In a robot's wrist, a shaft along the forearm drives the input of a reducer that lies square to it. This part is the driven gear on that input. Its mate is a straight bevel pinion of module 2 with 20 teeth, a 20° pressure angle and a 9 mm face; the reduction must be 1.6:1. From the point where the two axes cross, the reducer's 16 mm stub begins at 21 mm and ends at a shoulder at 40 mm. It has a 5 mm key, 16 mm long, that stands 2 mm proud. In front of the stub's end a mitre gear turns on the forearm shaft's axis, and reaches 18.4 mm out from it. The gear turns in a 72 mm round cavity filled with grease, at up to 1,375 rpm, with a peak torque of 27 N m. 1,500 a year.

The ratio asks for 20 x 1.6 = 32 teeth, which gives a 64 mm pitch diameter and 66 mm over the tips. That leaves about 3 mm to the cavity's wall.

At the middle of the face the radius is 28 mm, so 27 N m puts about 960 N on the teeth. For wear I choose 16MnCr5. It is turned, broached and tooth-milled soft, then case-hardened, and its bore is ground. The flanks stay as milled, so the teeth are thinned by about 0.09 mm to keep some backlash.

The bore is 15.97 mm, a press fit that keeps the gear centred on the stub. The key takes the torque: 27 / 0.008 is 3.4 kN, or about 150 MPa on its side. The 28 mm hub rests on the stub's shoulder, 40 mm from the crossing point, and so sets the mesh. The bore is nearly 20 mm long and covers the whole seat. A web nearly 9 mm thick joins the hub to the teeth and backs them up. Its front is sunk to 20.3 mm from the crossing point, which clears the mitre gear by nearly 2 mm.

The model, in build123d:

```python
"""Bevel wheel."""

import math
from collections import namedtuple
from build123d import *

PZ = (0, 0, 1)
Pad = namedtuple("Pad", "name way outline corner island stock", defaults=(10, None, 6))  # a milled face
Land = namedtuple("Land", "name way at outer inner stock", defaults=(0, 6))  # a round milled face
Seat = namedtuple("Seat", "name way at steps cored", defaults=(0,))  # a stepped bore: (diameter, depth), ...
Gland = namedtuple("Gland", "name way at ring")  # the groove for an O-ring: in a face, or with no way round a spigot
Groove = namedtuple("Groove", "name mouth floor start end")  # turned round z, from the diameter of its mouth to that of its floor
Round = namedtuple("Round", "outside inside", defaults=(None,))  # (radius, z) from the bottom up
Bevel = namedtuple("Bevel", "teeth mate face")
Key = namedtuple("Key", "w h length in_shaft in_hub")


def sin(angle):
    return math.sin(math.radians(angle))


def cos(angle):
    return math.cos(math.radians(angle))


def polar(radius, angle, centre=(0, 0)):
    return centre[0] + radius * cos(angle), centre[1] + radius * sin(angle)


def box_of(u0, u1, v0, v1):
    return [(u0, v0), (u1, v0), (u1, v1), (u0, v1)]


def on_z(z, spots):
    return [(s[0], s[1], z) for s in spots]


DRAFT = 1.5
LEAD_IN = 0.5
TIGHT = {8: 0.02, 10: 0.03, 12: 0.022, 16: 0.03, 28: 0.03, 40: 0.065, 42: 0.034, 70: 0.04, 100: 0.046}  # press fits by diameter: more than the bore's tolerance
RING_SQUEEZE = 0.2
G1_8, G1_4 = 9.73, 13.16
PITCH = {3: 0.5, 4: 0.7, 5: 0.8, 6: 1, 8: 1.25, G1_8: 0.907, 10: 1.5, 12: 1.75, G1_4: 1.337, 16: 2, 20: 2.5}
KEY_5 = Key(5, 5, 12, 3, 2.3)
BACKLASH = 0.025  # in modules, off each gear's teeth; the flanks stay as milled and hardened, not ground
BEVEL_MODULE, BEVEL_RELIEF = 2, 0.02
J5_WHEEL = Bevel(32, 20, 9)
WHEEL_BACK = 40
J5_STUB_D = 16
J5_KEY = KEY_5._replace(length=16)


def rounded(corners, radius=0):
    """A sketch of an outline; a corner may have a radius of its own as its third size."""
    with BuildSketch() as outline:
        Polygon(*(c[:2] for c in corners), align=None)
        for c in corners:
            if r := c[2] if len(c) > 2 else radius:
                fillet(outline.vertices().sort_by_distance((c[0], c[1], 0))[0], r)
    return outline.sketch


def prism(way, spots, length, radius=0, taper=DRAFT, edge=0):
    """An outline in space drawn out along way, with draft, and its far edge rounded. radius: one for all corners, or one each."""
    plane = Plane(spots[0], z_dir=way)
    radii = radius if isinstance(radius, list) else [radius] * len(spots)
    outline = rounded([(*tuple(plane.to_local_coords(Vector(s)))[:2], r) for s, r in zip(spots, radii)])
    with BuildPart() as part:
        with BuildSketch(plane):
            add(outline)
        extrude(amount=length, taper=taper)
        if edge:
            fillet(part.faces().sort_by(Axis((0, 0, 0), way))[-1].edges(), edge)
    return part.part


def spun(profile, at=(0, 0, 0), way=PZ):
    """A profile of (radius, height) turned about way."""
    with BuildPart() as part:
        with BuildSketch(Plane(Plane(at, z_dir=way).location * Plane.XZ.location)):
            add(rounded(profile))
        revolve(axis=Axis(at, way))
    return part.part


def turned(shape, *grooves):
    inside = shape.inside or [(0, shape.outside[0][1]), (0, shape.outside[-1][1])]
    with BuildPart() as part:
        add(spun([*shape.outside, *reversed(inside)]))
        for groove in grooves:
            add(chips(groove), mode=Mode.SUBTRACT)
    return part.part


def chips(cut):
    """What a machined feature takes away."""
    if isinstance(cut, Pad):
        taken = prism(cut.way, cut.outline, cut.stock, cut.corner, 0)
        return [taken - prism(cut.way, cut.island, cut.stock, 0, 0) if cut.island else taken]
    if isinstance(cut, Land):
        return [spun(box_of(cut.inner / 2, cut.outer / 2, 0, cut.stock), cut.at, cut.way)]
    if isinstance(cut, Gland):
        r, cord = cut.ring.bore / 2, cut.ring.cord
        return [spun(box_of(r, r + cord + 1, (RING_SQUEEZE - 1) * cord, 0), cut.at, cut.way) if cut.way else spun(box_of(r, r + cord, -(cord + 1) / 2, (cord + 1) / 2), cut.at)]
    if isinstance(cut, Groove):
        return [spun(box_of(*sorted((cut.floor / 2, cut.mouth / 2 + math.copysign(1, cut.mouth - cut.floor))), cut.start, cut.end))]
    if isinstance(cut, Seat):
        mouth = cut.steps[0][0] / 2
        profile, top = [(0, 6), (mouth + LEAD_IN, 6), (mouth + LEAD_IN, 0)], LEAD_IN
        for d, depth in cut.steps:
            profile, top = [*profile, (d / 2, -top), (d / 2, -depth)], depth
        return [spun([*profile, (0, -top)], cut.at, cut.way)]
    r = cut.d / 2
    profile = [(0, cut.sink[1]), (cut.sink[0] / 2, cut.sink[1]), (cut.sink[0] / 2, 0), (r, 0)] if cut.sink else [(0, 0), (r, 0)]
    profile.append((r, -cut.depth))
    if cut.kind == "tapped":
        profile += [(r - PITCH[cut.d] / 2, -cut.depth), (r - PITCH[cut.d] / 2, -cut.depth - 2 * PITCH[cut.d])]
    hole = spun([*profile, (0, profile[-1][1])], way=cut.way)
    return [Pos(spot) * hole for spot in cut.spots]


def between(*outlines):
    with BuildPart() as part:
        loft([Face(Wire.make_polygon(outline)) for outline in outlines], ruled=True)
    return part.part


def hub_keyway(key, d, start, end):
    return prism(PZ, on_z(start, box_of(0, round(d) / 2 + key.in_hub, -key.w / 2, key.w / 2)), end - start, taper=0)


def half_tooth(module, teeth, radius, thinned):
    """Half the angle that an involute tooth covers at this radius."""
    involute = lambda a: math.tan(a) - a
    pitch = module * teeth / 2
    at = math.acos(min(pitch * cos(20) / radius, 1))
    return math.degrees((math.pi * module / 2 - thinned) / 2 / pitch + involute(math.radians(20)) - involute(at))


def cone_of(gear):
    """A bevel gear's pitch angle and cone distance. Its apex is the origin, and it lies below."""
    return math.degrees(math.atan2(gear.teeth, gear.mate)), BEVEL_MODULE * math.hypot(gear.teeth, gear.mate) / 2


def on_cone(gear, share, height):
    """(radius, z) at this share of the cone distance; height: over the pitch cone, as at the heel."""
    angle, distance = cone_of(gear)
    return share * (distance * sin(angle) + height * cos(angle)), share * (height * sin(angle) - distance * cos(angle))


def bevel_gap(gear):
    """Half a tooth space at the heel, as (across, height) from the root up."""
    teeth = gear.teeth / cos(cone_of(gear)[0])
    pitch = BEVEL_MODULE * teeth / 2
    flank = [polar(pitch + h * BEVEL_MODULE, 180 / teeth - half_tooth(BEVEL_MODULE, teeth, pitch + h * BEVEL_MODULE, BACKLASH * BEVEL_MODULE)) for h in (-0.8, -0.15, 0.5, 1.2)]
    flank = [(v + BEVEL_RELIEF, u - pitch) for u, v in flank]
    return [(0.4, -1.25 * BEVEL_MODULE), (flank[0][0] - 0.2, -1.08 * BEVEL_MODULE), *flank]


def bevel_rim(gear):
    """The blank's outline over the teeth, from behind the heel to inside the toe."""
    toe = 1 - gear.face / cone_of(gear)[1]
    return [on_cone(gear, 1, -1.9 * BEVEL_MODULE), on_cone(gear, 1, BEVEL_MODULE), on_cone(gear, toe, BEVEL_MODULE)]


def bevel_gear(gear, blank):
    half = bevel_gap(gear)
    outline = [*half, (0, 2 * BEVEL_MODULE), *((-v, h) for v, h in reversed(half))]
    space = between(*([(on_cone(gear, share, h)[0], share * v, on_cone(gear, share, h)[1]) for v, h in outline] for share in (0.5, 1.06)))
    with BuildPart() as part:
        add(turned(blank))
        with PolarLocations(0, gear.teeth, 180 / gear.teeth):
            add(space, clean=False, mode=Mode.SUBTRACT)
    return part.part


def bevel_blank(gear, hub, bore):
    """hub, bore: the outlines behind the teeth; the face is dished inside the toe."""
    rim = bevel_rim(gear)
    dish = on_cone(gear, 1 - gear.face / cone_of(gear)[1], -1.6 * BEVEL_MODULE)
    floor = dish[1] - (3 if gear.teeth > gear.mate else 0)
    return Round([*hub, (hub[-1][0], rim[0][1]), *rim], [*bore, (bore[-1][0], floor), *([(dish[0] - 1, floor)] if floor < dish[1] else []), dish, (rim[-1][0] - 0.3, rim[-1][1])])


def wheel_blank():
    r = (J5_STUB_D - TIGHT[J5_STUB_D]) / 2
    return bevel_blank(J5_WHEEL, [(13.5, -WHEEL_BACK), (14, -WHEEL_BACK + 0.5), (14, -29), (28, -29)], [(r + 0.3, -WHEEL_BACK), (r, -WHEEL_BACK + 0.3)])


with BuildPart() as part:
    add(bevel_gear(J5_WHEEL, wheel_blank()))
    add(hub_keyway(J5_KEY, J5_STUB_D, -WHEEL_BACK, 0), mode=Mode.SUBTRACT)

result = part.part
```
